Three intrinsically safe circuits of a pressurized painting robot need a place for their panel sockets inside its base, apart from all other terminals.

- Datum: the midpoint between two M6 threads, 70 mm apart, in the top of an 8 mm floor plate.
- The sockets are size M12 with a 16 mm threaded tail, a 20 mm flange and a nut 19 mm across flats. They face the cable opening, square to the line of the threads. Their mounting face is 20 mm from that line, on the opening's side.
- The opening's centre is 79 mm above the plate.
- Plugs are pushed and pulled by hand with up to 50 N.
- The plate goes in from below with everything on it, through a round hole 440 mm across. The hole's centre is 145 mm behind the datum, away from the opening, and 55 mm to the side.
- Clean, dry purge air; 400 a year.

This is a small shelf for three sockets, so one bent sheet does it: 4 mm mild steel, laser-cut with all its holes, bent once and zinc-plated.

The leg is 100 mm wide and 100 mm high. Its three 16.3 mm holes are 80 mm up, level with the cable opening within 1 mm, so the cable runs straight to its plugs. At 32 mm pitch, nuts 22 mm across their corners keep 10 mm between them for a spanner.

The 30 mm foot points away from the opening and leaves the plug side free. Its 6.6 mm holes lie 20 mm from the leg's face, so a screw head clears the 4 mm inside bend.

A 50 N push at 80 mm bends the leg with 4,000 Nmm. Its section modulus is 100 x 4² / 6 = 267 mm³, so the stress is 15 MPa. The farthest corner lies 196 mm from the hole's centre and passes its 220 mm radius.

The part in FreeCAD (millimetres):

```python
"""Purge bracket. The brief's datum is at x = 20, y = 0, z = 0, and the cable opening lies toward -x."""

import math

import FreeCAD as App
import Part
from FreeCAD import Vector

CLEAR = {3: 3.4, 4: 4.5, 5: 5.5, 6: 6.6, 8: 9, 10: 11, 12: 13.5, 20: 22}


def both_y(*points):
    return [*points, *((x, -y) for x, y in reversed(points) if y)]


BRACKET_T = 4
BRACKET_FOOT = 30
PURGE_BRACKET_WIDTH = 100
PURGE_BRACKET_HEIGHT = 100
PURGE_BRACKET_BOLTS = both_y((20, 35))
PURGE_SOCKETS = {"Flow": ("A", (32, 80)), "Switch": ("B", (0, 80)), "Valve": ("D", (-32, 80))}  # coding, place on the bracket's leg
M12_THREAD = 16


def angle_plate(thickness, width, foot, height, bolts):
    """Sheet bent to an L: the leg stands on x = 0 to thickness, the foot runs along +x."""
    y = -width / 2
    bend = 2 * thickness  # outer radius, and the place of the bend's axis in x and z
    outer_mid = bend - bend * math.sqrt(0.5)
    inner_mid = bend - thickness * math.sqrt(0.5)

    outer_foot = Vector(bend, y, 0)
    outer_leg = Vector(0, y, bend)
    inner_foot = Vector(bend, y, thickness)
    inner_leg = Vector(thickness, y, bend)
    foot_bottom = Vector(foot, y, 0)
    foot_top = Vector(foot, y, thickness)
    leg_front = Vector(thickness, y, height)
    leg_back = Vector(0, y, height)

    side = Part.Wire([
        Part.LineSegment(outer_foot, foot_bottom).toShape(),
        Part.LineSegment(foot_bottom, foot_top).toShape(),
        Part.LineSegment(foot_top, inner_foot).toShape(),
        Part.Arc(inner_foot, Vector(inner_mid, y, inner_mid), inner_leg).toShape(),
        Part.LineSegment(inner_leg, leg_front).toShape(),
        Part.LineSegment(leg_front, leg_back).toShape(),
        Part.LineSegment(leg_back, outer_leg).toShape(),
        Part.Arc(outer_leg, Vector(outer_mid, y, outer_mid), outer_foot).toShape(),
    ])
    piece = Part.Face(side).extrude(Vector(0, width, 0))
    holes = [Part.makeCylinder(CLEAR[6] / 2, thickness, Vector(bolt_x, bolt_y, 0)) for bolt_x, bolt_y in bolts]
    return piece.cut(holes)


def purge_socket_holes():
    return [
        Part.makeCylinder(M12_THREAD / 2 + 0.15, BRACKET_T, Vector(0, y, z), Vector(1, 0, 0))
        for _, (y, z) in PURGE_SOCKETS.values()
    ]


def make_purge_bracket():
    bracket = angle_plate(BRACKET_T, PURGE_BRACKET_WIDTH, BRACKET_FOOT, PURGE_BRACKET_HEIGHT, PURGE_BRACKET_BOLTS)
    return bracket.cut(purge_socket_holes())


result = make_purge_bracket()
Part.show(result)
```
